A small camera looks out under the nose of a toy quadcopter. Its lower half lies in a tray; you design the cover for the upper half. Datum: the ground under the craft's centre; x left, y to the tail, z up.

The tray's rim is at lens height, z 5.6. Its camera box is 10.3 wide with the front at y -19.5, and its lens ring is 6.8 across, ending at y -21.3. It has a hole 1.15 across and 1.7 deep at (-3.4, -15.6). The body's nose comes down on the cover at z 9.1, and the belly's front wall stands at y -13.8. A 3.1 mm boss hangs from the nose at (2.4, -14.4), down to z 4.5. There it meets the tray's screw tower, 5.1 across, which stands about 0.15 mm behind the camera block and backs its left side.

The camera block is 5.8 wide, from y -18.4 to -17.1 and up to z 8.0. Its barrel is 4.4 across. It must not shift in a 1 m drop. There is no room for a screw. 200,000 a year.

With no room for a screw, the nose itself holds the cap down: its roof reaches z 9.1, where the body lands on it. One peg, 1.1 across and 1.3 long with a tapered tip, locates it in the tray.

The peg hangs from a 3 mm boss that does a second job. It stands about 0.1 mm behind the camera block's edge, so it backs that side of the block when the lens is hit. The front wall has the upper half of a 4.5 bore for the barrel, and outside it the upper half of the 6.8 ring.

The roof is notched from the rear, 3.25 wide, to clear the hanging boss. The rear end is open, since the belly's wall closes it.

I mould it in ABS with 1.05 walls. Split at the lens axis, it draws straight up and down without slides.

The part in OpenSCAD (millimetres):

```openscad
// Camera cap.

$fn = 96;
eps = 0.01;

WALL = 1.05;  // ABS mouldings: the thinnest wall that fills
DRAFT = 1;
SLIP = 0.1;
BOSS_D = 3.0;
PEG_D = 1.1;
PEG_L = 1.3;
TRAY_SCREW = [2.4, -14.4];  // goes up into the boss that hangs from the nose
BAND_Z = 9.1;
BELLY_FRONT = -13.8;
LENS_Z = 5.6;
LENS_D = 4.4;
BEZEL_D = 6.8;
BEZEL_Y = -21.3;
CAMERA_W = 10.3;
CAMERA_Y = -19.5;
CAP_PEGS = [[-3.4, -15.6]];
CAP_BOSS_D = 3.0;

CORNER_R = 0.4;
BEZEL_R = 0.2;

// The camera's box from the height start to the height end, drafted from the lens's height and running 1 past the belly's front; with an inset, the room in it.
module camera_box(end, inset = 0, start = LENS_Z) {
    x = CAMERA_W / 2 - inset - CORNER_R;
    hull()
        for (cx = [-x, x], cy = [CAMERA_Y + inset + CORNER_R, BELLY_FRONT + 1 - CORNER_R])
            translate([cx, cy, start])
                cylinder(h = end - start,
                         r1 = CORNER_R - (start - LENS_Z) * tan(DRAFT),
                         r2 = CORNER_R - (end - LENS_Z) * tan(DRAFT));
}

module barrel(d, front, rear) {
    translate([0, front, LENS_Z])
        rotate([-90, 0, 0])
            cylinder(h = rear - front, d = d);
}

// The upper half of the ring round the lens, its front edge rounded.
module bezel() {
    r = BEZEL_D / 2;
    length = CAMERA_Y + 0.3 - BEZEL_Y;
    intersection() {
        translate([0, BEZEL_Y, LENS_Z])
            rotate([-90, 0, 0])
                rotate_extrude()
                    polygon(concat(
                        [[0, 0]],
                        [for (i = [0:12]) let (a = i * 7.5)
                            [r - BEZEL_R + BEZEL_R * sin(a), BEZEL_R - BEZEL_R * cos(a)]],
                        [[r, length], [0, length]]));
        translate([-BEZEL_D, BEZEL_Y - 1, LENS_Z])
            cube([2 * BEZEL_D, length + 2, BEZEL_D]);
    }
}

// A boss that narrows downwards, with a chamfered peg at its end.
module peg_boss() {
    top = BAND_Z - WALL / 2;
    tip = LENS_Z - PEG_L;
    rotate_extrude()
        polygon([
            [0, tip],
            [PEG_D / 2 - 0.3 * tan(30), tip],
            [PEG_D / 2, tip + 0.3],
            [PEG_D / 2, LENS_Z],
            [CAP_BOSS_D / 2 - (top - LENS_Z) * tan(DRAFT), LENS_Z],
            [CAP_BOSS_D / 2, top],
            [0, top]
        ]);
}

module camera_cap() {
    difference() {
        union() {
            camera_box(BAND_Z);
            bezel();
        }
        // The open rear
        translate([-CAMERA_W, BELLY_FRONT, LENS_Z - 1])
            cube([2 * CAMERA_W, 3, BAND_Z - LENS_Z + 2]);
        camera_box(BAND_Z - WALL, WALL, LENS_Z - eps);
        barrel(LENS_D + SLIP, BEZEL_Y - eps, CAMERA_Y + WALL + 0.1);
        // A notch round the boss that hangs from the nose
        translate([0, 0, BAND_Z - WALL - eps])
            linear_extrude(WALL + 2 * eps)
                hull()
                    for (y = [0, 2])
                        translate([TRAY_SCREW[0], TRAY_SCREW[1] + y])
                            circle(d = BOSS_D + 0.1 + 1.5 * SLIP);
    }
    // A boss behind the camera with the peg that locates the cap on the tray; the nose holds it down
    for (p = CAP_PEGS)
        translate([p[0], p[1], 0])
            peg_boss();
}

camera_cap();
```
